A floor lamp has an iron ballast that must not be seen. This part hides it and is the visible base, in dark bronze.

Requirements, with heights from the floor and y from the base's centre:
- The ballast measures 197 x 248 mm up to 22 mm, then 172 x 223 mm up to its flat top at 35.1 mm. Its upright corners have a 6 mm radius.
- The part rests on that top and may take up 230 x 280 mm of floor.
- It must not touch the floor, which is damp-mopped. Scratches must not rust.
- A post of 17.46 mm square tube, 1.5 mm thick, stands on it at y = +68. A 14.29 mm square plug passes from the post into the ballast.
- The post is clamped down with 4,000 N, on about 80 mm² of supported metal.
- Low cost matters, at 10,000 a year.

Only the skin is seen, so I make it from thin sheet and leave the mass to the ballast. Brass C260 draws well and doesn't rust. At 10,000 a year, tools to blank, draw, trim and pierce it are worth having.

The sheet is 0.91 mm. The part is 203 x 254 mm, with a step at 25 mm and the top at 36 mm, set in by 12 mm all round. That leaves 2 to 3 mm to the ballast at the sides and at the ledge, so only the flat top bears. Under the post, 4,000 N on 80 mm² is 50 MPa, which the brass carries.

Edges have an inside radius of 1.9 mm, about twice the sheet, and the upright corners 5 mm outside, for drawing. The skirt ends 1.5 mm above the floor. A 14.5 mm square hole, pierced after drawing, passes the plug, and the post covers it.

The model, in CadQuery:

```python
"""Cover."""

import cadquery as cq

BASE_W, BASE_L, BASE_H = 203, 254, 36
STEP_H, STEP_IN, SKIRT_Z = 25, 12, 1.5
COVER_T, COVER_CORNER, COVER_EDGE = 0.91, 5, 2.8  # drawing radii
POST_Y = 68
KEY_HOLE = 14.5


def stepped_block(inset, bottom):
    """The base's two steps, drawn in by inset on the sides and top."""
    block = cq.Workplane("XY")
    for step, top in ((0, STEP_H), (STEP_IN, BASE_H)):
        block = block.union(
            cq.Workplane("XY", origin=(0, 0, bottom))
            .rect(BASE_W - 2 * (step + inset), BASE_L - 2 * (step + inset))
            .extrude(top - inset - bottom)
            .edges("|Z")
            .fillet(COVER_CORNER - inset)
            .faces(">Z")
            .edges()
            .fillet(COVER_EDGE - inset)
        )
    ledge = block.faces("|Z").faces(">Z[-2]").val()
    return block.newObject(ledge.innerWires()[0].Edges()).fillet(COVER_EDGE - COVER_T + inset)


key_hole = (
    cq.Workplane("XY", origin=(0, POST_Y, BASE_H))
    .rect(KEY_HOLE, KEY_HOLE)
    .extrude(-COVER_T)
)

cover = (
    stepped_block(0, SKIRT_Z)
    .cut(stepped_block(COVER_T, SKIRT_Z))
    .cut(key_hole)
)

result = cover
```
